Two mitre pinions drive a crawler's front axles, and this part holds their bearings. Take as datum the face that meets a 5 mm motor plate, midway between the pinions' axes, which lie 18.5 to each side. Each pinion has two 17 x 26 x 5 bearings, at 0 to 5 and 9 to 14 ahead of the datum, and a 19.5 mm shoulder in front. Tooth force reaches 640 N a pinion, 20.5 ahead. Motors of 36 diameter run back from the plate. The hull's side walls stand 37.5 from the middle, with holes for 5 mm dowels 4 ahead and 15.5 above and below, and for M4 screws 4.5 behind and 16 above and below. The roof is 20.5 above the axes, but 17.5 at the corners from 8.5 ahead. The motor plate has 3 mm dowels behind each pinion, at opposite heights of 16.5, and M4 screws on the middle line, 14 up and down. 300 a year.

The pinions must stay in line with the axles under 640 N, so both bearing seats and the motor plate's dowel holes are bored in one set-up in a milled 6061-T6 block.

Each seat is 26 across and 14.15 deep, which gives the bearings 0.15 of end play against a lip. The lip's 23.5 hole clears the pinion's shoulder. The block is 74.9 wide for a 75 room and 15.5 thick. It is 40 high at the back and steps to 34 from 8 ahead, to pass under the lower roof.

Two 5 mm dowels a side carry the force, 320 N each. Lengthwise they take its moment about them, 640 × 16.5 / 31 = 341 N each, and half the pinion's thrust of 165 N, together 423 N. At right angles these add up to 530 N, or 27 MPa in shear. The screws then only clamp. They enter four ears that reach back 8.5 past the datum, beside the motors. Each ear is a triangle with 12.7 legs, which leaves 0.56 to the motor's round body. Holes for two 3 mm dowels and two M4 threads locate and hold the motor plate.

CAD program (build123d, mm):

```python
"""Motor bracket."""

from build123d import *

RIGHT, LEFT = -1, 1
SIDES = (RIGHT, LEFT)
X = Vector(1, 0, 0)
Y = Vector(0, 1, 0)
PITCH = {2: 0.4, 2.5: 0.45, 3: 0.5, 4: 0.7, 5: 0.8, 6: 1.0}
CORE = {2: 1.6, 2.5: 2.05, 3: 2.5, 4: 3.3, 5: 4.2, 6: 5.0}
LEAD_IN = 0.5
FINE_LEAD_IN = 0.3
GRIP, REAM_ROOM = 0.02, 0.8  # holes for the motor plate's dowels are so much under size; all dowel holes are drilled so much deeper
ROOM_Y = 37.5
GEAR_FLOOR_Y = 45
END_PLAY = 0.15
MOTOR_Y = 18.5
MOTOR_X = 78
MOTOR_PLATE_T = 5
MOTOR_PLATE_SCREWS = [(0, -14), (0, 14)]
BRACKET_DOWELS = [(side * MOTOR_Y, side * 16.5) for side in SIDES]
BRACKET_X, BRACKET_T, BRACKET_Z, BRACKET_STEP, BRACKET_LIP_D, BRACKET_PLAY = MOTOR_X + MOTOR_PLATE_T, 15.5, 20, (8, 17), 23.5, 0.05
CHASSIS_DOWELS, CHASSIS_DOWEL, BRACKET_SCREWS = [(BRACKET_X + 4, sz * 15.5) for sz in SIDES], (5, 16), [(BRACKET_X - 4.5, sz * 16) for sz in SIDES]
BRACKET_EAR = (8.5, 12.7)
DOWEL_PLAY = 0.03
PINION_BEARING, PINION_SPACER = (17, 26, 5), (17.1, 20, 4)
PINION_BEARING_X = (BRACKET_X, BRACKET_X + PINION_BEARING[2] + PINION_SPACER[2])
PINION_SHOULDER_X = PINION_BEARING_X[1] + PINION_BEARING[2]
DOWEL = (3, 10)
DOWEL_GRIP = 6


def spun(profile):
    """A solid of revolution about Z through (radius, z) points."""
    return Solid.revolve(Face(Wire.make_polygon([(r, 0, z) for r, z in profile])), 360, Axis.Z)


def sink(points, way, profile):
    with Locations(*[Plane(origin=p, z_dir=way).location for p in points]):
        add(spun([(0, 0), *profile, *([(0, profile[-1][1])] if profile[-1][0] else [])]), mode=Mode.SUBTRACT)


def bore(points, way, *steps, lead=0):
    """Flat-bottomed holes of (diameter, depth) steps, with a lead-in at the mouth."""
    profile, top = [(steps[0][0] / 2 + lead, 0)] if lead else [], lead
    for d, depth in steps:
        profile, top = profile + [(d / 2, top), (d / 2, depth)], depth
    sink(points, way, profile)


def tapped(points, way, d, grip):
    """Blind tapped holes for screws that enter by grip: thread, run-out and drill point."""
    thread = round(grip + 1.6 * PITCH[d], 1)
    hole = round(thread + 1.7 * PITCH[d], 1)
    sink(points, way, [(d / 2, 0), (d / 2, thread), (CORE[d] / 2, thread), (CORE[d] / 2, hole), (0, hole + 0.3 * CORE[d])])


def pin_holes(points, way, d, depth):
    bore(points, way, (d - GRIP, depth), (d - 0.2, depth + REAM_ROOM))


half, (step_x, step_z), (ear_x, ear_leg) = ROOM_Y - BRACKET_PLAY, BRACKET_STEP, BRACKET_EAR
with BuildPart() as bracket:
    with BuildSketch(Plane.YZ.offset(-ear_x)) as outline:
        Rectangle(2 * half, 2 * BRACKET_Z)
        chamfer(outline.vertices(), 1)
    extrude(amount=ear_x + step_x)
    with BuildSketch(Plane.YZ.offset(-ear_x)) as way:  # for motor plate and motors; an ear stays in each corner
        Rectangle(2 * half, 2 * BRACKET_Z)
        chamfer(way.vertices(), ear_leg)
    extrude(amount=ear_x, mode=Mode.SUBTRACT)
    Box(BRACKET_T, 2 * half, 2 * step_z, align=(Align.MIN, Align.CENTER, Align.CENTER))  # lower, under the roof of the mitre gears
    bore([(0, side * MOTOR_Y, 0) for side in SIDES], X, (PINION_BEARING[1], PINION_SHOULDER_X + END_PLAY - BRACKET_X), (BRACKET_LIP_D, BRACKET_T), lead=LEAD_IN)
    tapped([(0, y, z) for y, z in MOTOR_PLATE_SCREWS], X, 4, 7)
    pin_holes([(0, y, z) for y, z in BRACKET_DOWELS], X, DOWEL[0], DOWEL_GRIP)
    for side in SIDES:
        bore([(x - BRACKET_X, side * half, z) for x, z in BRACKET_SCREWS], -side * Y, (4, ear_leg))
        deep = CHASSIS_DOWEL[1] - GEAR_FLOOR_Y + half + 0.5
        bore([(x - BRACKET_X, side * half, z) for x, z in CHASSIS_DOWELS], -side * Y, (CHASSIS_DOWEL[0] + DOWEL_PLAY, deep), (CHASSIS_DOWEL[0] - 0.2, deep + REAM_ROOM), lead=FINE_LEAD_IN)

result = bracket.part
```
